Four 1.8 mm motor wires, three at 200 V and the earth, come out of a hole in the flat side of a servo motor and must turn forward under a closed, sealed housing. From that hole's centre, the motor has two M2.5 threads 4.8 mm forward, 6 mm to each side, and a 3 mm pin 12 mm forward, 9 mm to one side, which the seal must cover. The threads go through the motor's 3.5 mm wall, and the screws' tips must stand about 0.7 mm out of it inside, as the stator's rear stop. The flat is 26 mm wide and ends 8 mm behind the hole. The wires leave forward as a bundle 3.8 mm square, centred 5.4 mm above the flat, in a rubber grommet. A tie round them bears on the inside when the lead is pulled, with up to 110 N. The seal is a 1.5 mm rubber sheet. Yearly need is 3,000, for a motor that runs hot.

It has to insulate, stand the heat and take a pull, so I mould it in flame-retardant PA6 with 30 % glass.

The block is 22 mm long and 23 mm wide. It covers the pin and stays on the flat. At 11.8 mm high with 2 mm walls it gives the wires room to turn. The notch in the front wall is open at the bottom, so the wires are laid in with their grommet and need not be threaded, and the tie's head, on top of the bundle, stands too tall to pass through it.

Two bosses take the screws, whose heads are sunk in the top. The heads seat 7.8 mm above the flat, so M2.5 x 12 screws reach 4.2 mm below it and stop the stator; thread locker seals their threads. Each boss ends in a foot 1.2 mm long that lands on the motor. The feet, not the screws' torque, then set the rubber's squeeze, from 1.5 to 1.2 mm. The screws are turned to 0.2 N m and no more, which puts about 400 N, or 31 MPa, on each foot, and 46 MPa on the smaller ring under each head. A steel M2.5 screw's full 0.7 N m would put 160 MPa under the head and crush the hot plastic. The outside has 1° or more of draft.

The model, in build123d:

```python
"""Power outlet. X runs along the motor to the rear, Z away from the frame, which is the motor's flat side.

The origin lies 5.5 mm forward of the wire hole's centre and 1.2 mm above the flat.
OUTLET_Y and OUTLET_SCREW_Y count rearward from the motor's flange face, where the hole is at 80.
"""

import math
from build123d import *

DRAFT = 1
CLEAR = {2: 2.4, 2.5: 2.9, 3: 3.4, 4: 4.5, 6: 6.6}
OUTLET_SCREW_Y = 75.2
OUTLET_SCREW_Z = 6
OUTLET_Y, OUTLET_L, OUTLET_W, OUTLET_H, OUTLET_SIDE_H, OUTLET_TOP_W, OUTLET_EDGE = 74.5, 22, 23, 11.8, 7.6, 9, 1.5
OUTLET_WALL = 2
OUTLET_BOSS_D = 7.4
OUTLET_SINK_D = 5
OUTLET_SEAT_H = 6.6
NOTCH_W = 7
NOTCH_H = 7.6
GASKET_GAP = 1.2
OUTLET_FOOT_D = 5


def tan(angle):
    return math.tan(math.radians(angle))


OUTLET_HOLES = [(OUTLET_SCREW_Y - OUTLET_Y, s * OUTLET_SCREW_Z) for s in (1, -1)]


def circles(d, places, z=0):
    with BuildSketch(Plane.XY.offset(z)) as faces:
        with Locations(*places):
            Circle(d / 2)
    return faces.sketch


def outlet_section(x, inset, lean):
    """The outlet's cross-section at x along the motor; inset gives the room inside."""
    half, side, top = OUTLET_W / 2 - inset, OUTLET_SIDE_H - inset / 2, OUTLET_H - inset
    with BuildSketch(Plane.YZ.offset(x)) as section:
        Polygon((-half, 0), (half, 0), (half - side * lean, side), (OUTLET_TOP_W / 2 - inset / 4, top), (inset / 4 - OUTLET_TOP_W / 2, top), (side * lean - half, side), align=None)
        fillet(section.vertices().filter_by(lambda v: v.Y > 1), 3 - inset)
    return section.sketch


def outlet_plan(inset, corner):
    with BuildSketch() as plan:
        RectangleRounded(OUTLET_L - 2 * inset, OUTLET_W + 0.2 - 2 * inset, corner)
    return plan.sketch


def outlet_block(inset):
    with BuildPart() as block:
        extrude(outlet_section(-OUTLET_L, inset, tan(2 * DRAFT)), 2 * OUTLET_L)
        extrude(outlet_plan(inset, 1 if inset else OUTLET_EDGE), OUTLET_H + 1, taper=DRAFT, mode=Mode.INTERSECT)
    return block.part


block, room = outlet_block(0), outlet_block(OUTLET_WALL)
with BuildPart() as outlet:
    add(block)
    add(room, mode=Mode.SUBTRACT)
    extrude(circles(OUTLET_BOSS_D, OUTLET_HOLES), OUTLET_H, taper=-DRAFT)
    add(block, mode=Mode.INTERSECT)
    extrude(circles(OUTLET_FOOT_D, OUTLET_HOLES), -GASKET_GAP, taper=DRAFT)  # feet that land on the frame and set the gasket's squeeze
    extrude(circles(CLEAR[2.5], OUTLET_HOLES, -GASKET_GAP), GASKET_GAP + OUTLET_SEAT_H, taper=-DRAFT / 2, mode=Mode.SUBTRACT)
    extrude(circles(OUTLET_SINK_D, OUTLET_HOLES, OUTLET_SEAT_H), OUTLET_H, taper=-DRAFT, mode=Mode.SUBTRACT)
    with BuildSketch(Plane.YZ.offset(-OUTLET_L / 2 - 1)):
        Trapezoid(NOTCH_W + 0.3, NOTCH_H, 90 - 2 * DRAFT, align=(Align.CENTER, Align.MIN))
    extrude(amount=OUTLET_WALL + 2, mode=Mode.SUBTRACT)

result = outlet.part
```
